Design the pinion for the motor shaft of a robot vacuum's brush drive.

The steel shaft is 2 mm in diameter, with a straight knurl of 2.05 mm over its last 4 mm. Take the shaft's end as zero and measure towards the motor. The pinion drives an acetal wheel that lies from 0 to 2.5 mm and may float 0.15 mm either way. The wheel has 27 teeth of module 0.5, 20° pressure angle and a profile shift of −0.4; its axis is 9.0 mm from the shaft's. The ratio is 3 to 1.

The cover is 1.6 mm beyond the shaft's end. The pinion is fitted before the motor goes into its case, so it must pass through a 6.1 mm opening.

It runs at 5,400 rpm in both directions, greased, with 1.5 mN·m in use and 10 mN·m stalled. Quantity: 200,000 a year.

A 3 to 1 ratio against 27 teeth means 9 teeth. So few would be badly undercut, so the profile is shifted outward by 0.4 module. That matches the wheel's −0.4 and keeps the 9.0 mm centres. The tips come to 5.8 mm across, which passes the 6.1 mm opening.

Brass cuts cleanly and runs well on acetal. The blank is turned and reamed in one chucking, then hobbed on its bore, so the teeth run true to the shaft.

The 2 mm bore takes the 2.05 mm knurl as a press fit, with 0.8 mm of metal left under the tooth roots. A 0.6 mm floor closes the bore. The shaft is pressed home against it, so no gauge is needed to set the position, and a 1 mm hole through the floor lets air out.

At 4 mm long, the teeth overlap the floating wheel at both ends. The stall load is only 10 / 2.25 = 4.4 N.

The part in build123d (millimetres):

```python
"""Pinion. Z runs towards the motor from the floor's outer face; the shaft's end, the brief's zero, is at Z = 0.6."""

from collections import namedtuple
from math import acos, cos, degrees, pi, radians, sin, tan
from build123d import *

Toothing = namedtuple("Toothing", "teeth module shift")
PINION = Toothing(9, 0.5, 0.4)
FIRST_PINION = Toothing(10, 0.5, 0.4)
SECOND_PINION = Toothing(9, 0.6, 0.4)
PRESSURE_ANGLE = 20
TIP_RELIEF = 0.05  # keeps a land on the pinions' teeth
ROOT_RELIEF = 0.05  # only for the drive's two other pinions, FIRST_PINION and SECOND_PINION; this one has none
BACKLASH = 0.1  # in each mesh
PINION_FACE, PINION_BORE, PINION_CHAMFER = 4, 2, 0.2
PINION_FLOOR, PINION_VENT = 0.6, 1  # the motor shaft is pressed home against this floor
STANDING = (Align.CENTER, Align.CENTER, Align.MIN)


def polar(centre, radius, angle):
    return centre[0] + radius * cos(radians(angle)), centre[1] + radius * sin(radians(angle))


def boss(d, root_z, tip_z, at=(0, 0), draft=0, mode=Mode.ADD):
    """A round boss, d across at its tip and wider at its root by the draft."""
    height = abs(tip_z - root_z)
    with Locations(Plane((*at, root_z), x_dir=(1, 0, 0), z_dir=(0, 0, tip_z - root_z))):
        if draft:
            Cone(d / 2 + height * tan(radians(draft)), d / 2, height, align=STANDING, mode=mode)
        else:
            Cylinder(d / 2, height, align=STANDING, mode=mode)


def bore(d, mouth_z, end_z, at=(0, 0), draft=0, lead_in=0):
    """A hole, d across at its end, with a 45 degree lead-in at its mouth."""
    boss(d, mouth_z, end_z, at, draft, Mode.SUBTRACT)
    if lead_in:
        with Locations(Plane((*at, mouth_z), x_dir=(1, 0, 0), z_dir=(0, 0, end_z - mouth_z))):
            Cone(d / 2 + lead_in, d / 2 - lead_in, 2 * lead_in, align=STANDING, mode=Mode.SUBTRACT)


def tip_radius(gear):
    return gear.module * (gear.teeth / 2 + 1 + gear.shift) - (TIP_RELIEF if gear.shift > 0 else 0)


def root_radius(gear):
    return gear.module * (gear.teeth / 2 - 1.25 + gear.shift) - (ROOT_RELIEF if gear in (FIRST_PINION, SECOND_PINION) else 0)


def gear_outline(gear, z):
    """Involute teeth; each root is one full round that runs smoothly into both flanks. The first tooth points along X."""
    teeth, module, shift = gear
    alpha, pitch = radians(PRESSURE_ANGLE), 360 / teeth
    base_r, tip_r, root_r = module * teeth / 2 * cos(alpha), tip_radius(gear), root_radius(gear)
    thickness = module * (pi / 2 + 2 * shift * tan(alpha)) - BACKLASH / 2
    half_tooth = thickness / (module * teeth) + tan(alpha) - alpha
    half_gap = pi / teeth - half_tooth
    foot_r = root_r * cos(half_gap) / (1 - sin(half_gap))
    flank_r = max(base_r, foot_r)

    def flank(radius, side, tooth):
        roll = acos(min(base_r / radius, 1))
        half = half_tooth - tan(roll) + roll
        return polar((0, 0), radius, tooth * pitch + side * degrees(half))

    with BuildSketch(Plane.XY.offset(z)) as outline:
        with BuildLine():
            for tooth in range(teeth):
                for side in (-1, 1):
                    ThreePointArc(*[flank(r, side, tooth) for r in (flank_r, (flank_r + tip_r) / 2, tip_r)])
                    if foot_r < flank_r:
                        Line(flank(foot_r, side, tooth), flank(flank_r, side, tooth))
                ThreePointArc(flank(tip_r, -1, tooth), polar((0, 0), tip_r, tooth * pitch), flank(tip_r, 1, tooth))
                ThreePointArc(flank(foot_r, 1, tooth), polar((0, 0), root_r, (tooth + 0.5) * pitch), flank(foot_r, -1, tooth + 1))
        make_face()
    return outline.sketch


with BuildPart() as pinion:
    boss(2 * tip_radius(PINION), 0, PINION_FACE)
    chamfer(pinion.edges().filter_by(GeomType.CIRCLE), PINION_CHAMFER)
    extrude(gear_outline(PINION, 0), PINION_FACE, dir=(0, 0, 1), mode=Mode.INTERSECT)
    bore(PINION_BORE, PINION_FACE, PINION_FLOOR, lead_in=PINION_CHAMFER)
    bore(PINION_VENT, PINION_FLOOR, 0)

result = pinion.part
```
